Cool the server's processor: 12 W, through a bare die 14 x 10 mm. Keep the die side of the sink within 30 K of the passing air, which can reach 55 °C. 4,000 a year.

Datum is the die's centre and top face, with y along the airflow. Air comes from the front, drawn by three 40 mm fans side by side behind, at x 0 and ±42. The room is x ±50, y ±28 and 33 high, up to the steel cover.

Four shoulder screws stand in the board at x ±42.5, y ±17. Their shoulders are 4 mm across and their heads 7. A coil spring 6 mm across sits under each head, 8.4 long when fitted, and the four press with about 35 N in all. Four foam pads, 6 mm across, support the underside at x ±33, y ±17 to stop rocking. Thermal paste goes on the die.

Straight fins along the airflow have one section throughout, so the sink is extruded in aluminium 6063, sawn to 50 mm and drilled in a jig.

The base is 96 mm wide and 4 thick, with a flat underside for die and pads. Fourteen fins, 26 mm high and 1.5 thick, stand at 5.5 pitch, which leaves 4 mm gaps for the air. The total height is 30 mm, so 3 mm stays free under the cover.

The fins' sides give 14 x 2 x 26 x 50 = 36,400 mm2. With an assumed 20 W/m2K in moving air, 12 W warms them by about 16 K. Spreading from the small die adds to that, so the 30 K limit is to be tested.

The outer fins end at x ±36.5. The bare strips beyond them take the springs and screw heads. Holes of 4.4 mm let the sink float on the 4 mm shoulders, so the springs set the total force, which die and pads share.

The model, in CadQuery:

```python
"""Heat sink."""

import cadquery as cq

SINK_W, SINK_L, SINK_BASE, FIN_T, FIN_H, FIN_PITCH, FINS = 96, 50, 4, 1.5, 26, 5.5, 14  # its film of paste is left out
SINK_HOLES, SINK_HOLE = [(x, y) for x in (-42.5, 42.5) for y in (-17, 17)], 4.4

sink = (
    cq.Workplane("XY")
    .box(SINK_W, SINK_L, SINK_BASE, centered=(True, True, False))
    .copyWorkplane(cq.Workplane("XY", origin=(0, 0, SINK_BASE)))
    .rarray(FIN_PITCH, 1, FINS, 1)
    .rect(FIN_T, SINK_L)
    .extrude(FIN_H)
    .edges("|Y")
    .fillet(0.5)
    .copyWorkplane(cq.Workplane("XY", origin=(0, 0, SINK_BASE)))
    .pushPoints(SINK_HOLES)
    .hole(SINK_HOLE, SINK_BASE)
)

result = sink
```
